- Upper arm of a toy robot, between a shoulder that lets it swivel and a forearm that bends 112° each way.
- Datum: the elbow's axis; distances run toward the shoulder.
- Shoulder: a closed ABS bore, 6.1 to 6.3 mm, from 8.9 to 15.8. Behind it a half collar of 4.8 mm bore, from 15.8 to 17.3, must hold the arm in. A 4.5 × 1 O-ring sits beside the collar, from about 14.6 to 15.7. The room ends at 19.4.
- Forearm: two ABS cheeks 13.1 mm apart, with a 3.6 mm pin across. A 4 × 1 O-ring inside each cheek wants 0.85 mm of room. The forearm's body begins 6.6 mm from the axis.
- Loads: 90 N along the arm; 25 N sideways at the hand, 33 mm beyond the elbow.
- 120,000 a year, no lubricant.

Both ends turn dry against ABS, so I choose acetal and mould it, parted along the rod.

The rod is 6 mm to suit the bore. Its worst section is at the bore's mouth: 25 N × 42 mm over 20.9 mm³ is 50 MPa, with about 65 to be had. More than 30 N sideways would bend it for good.

A neck of 4.6 mm, from 14.5 to 17.5, takes both collar and O-ring. With the core hole inside it, 12.6 mm² remain, and 90 N gives 7 MPa. That hole, 2.3 mm at the end and 14.5 deep, keeps the rod from sinking as it cools.

The knuckle has a radius of 6.2 mm, which clears the forearm by 0.4, and is 12.8 mm wide. Between its two flanges it is waisted to 9.2 mm. A recess of 0.7 mm in each face, plus the 0.15 mm gap to the cheek, makes the 0.85 mm that squeezes the ring.

CAD program (CadQuery, mm):

```python
"""Link. About the elbow's axis; the rod points to -x."""

import cadquery as cq

UPPER_ARM = 22
ROD_D = 6
ROD_END = 2.8
ROD_NECK_D = 4.6
ROD_NECK = (4.5, 7.5)
KNUCKLE_R = 6.2
KNUCKLE_HALF = 6.4
CHEEK = 6.55
ELBOW_PIN = 3.6
ELBOW_RING, ELBOW_CORD, ELBOW_ROOM = 4, 1, 0.85  # two O-rings give the elbow its friction
SIDES = (-1, 1)

h, r, neck = KNUCKLE_HALF, ROD_D / 2, ROD_NECK_D / 2

knuckle = (
    cq.Workplane("XZ")
    .polyline([(0, -h), (KNUCKLE_R, -h), (KNUCKLE_R, 2 - h), (4.6, 2.2 - h), (4.6, h - 2.2), (KNUCKLE_R, h - 2), (KNUCKLE_R, h), (0, h)])
    .close()
    .revolve(360, (0, 0), (0, 1))
    .faces("<Z or >Z")
    .edges()
    .fillet(0.5)
)

rod = (
    cq.Workplane("XY", origin=(-UPPER_ARM, 0, 0))
    .polyline([
        (ROD_END, 0), (ROD_END, r - 0.4), (ROD_END + 0.4, r), (ROD_NECK[0], r), (ROD_NECK[0], neck),
        (ROD_NECK[1], neck), (ROD_NECK[1], r), (UPPER_ARM, r), (UPPER_ARM, 0),
    ])
    .close()
    .revolve(360, (0, 0), (1, 0))
    .edges(cq.selectors.RadiusNthSelector(0))
    .fillet(0.15)
)

link = knuckle.union(rod)

# the pin's hole and the rings' recesses are straight
link = link.cut(cq.Workplane("XY").circle((ELBOW_PIN + 0.2) / 2).extrude(h, both=True))
for side in SIDES:
    floor = CHEEK - ELBOW_ROOM
    recess = (
        cq.Workplane("XY", origin=(0, 0, side * floor))
        .circle((ELBOW_RING + 2.6 * ELBOW_CORD) / 2)
        .extrude(side * (h - floor))
    )
    link = link.cut(recess)

bore = cq.Solid.makeCone(2.3 / 2, 2 / 2, 14.5, cq.Vector(ROD_END - UPPER_ARM, 0, 0), cq.Vector(1, 0, 0))
link = link.cut(cq.Workplane(obj=bore))

result = link
```
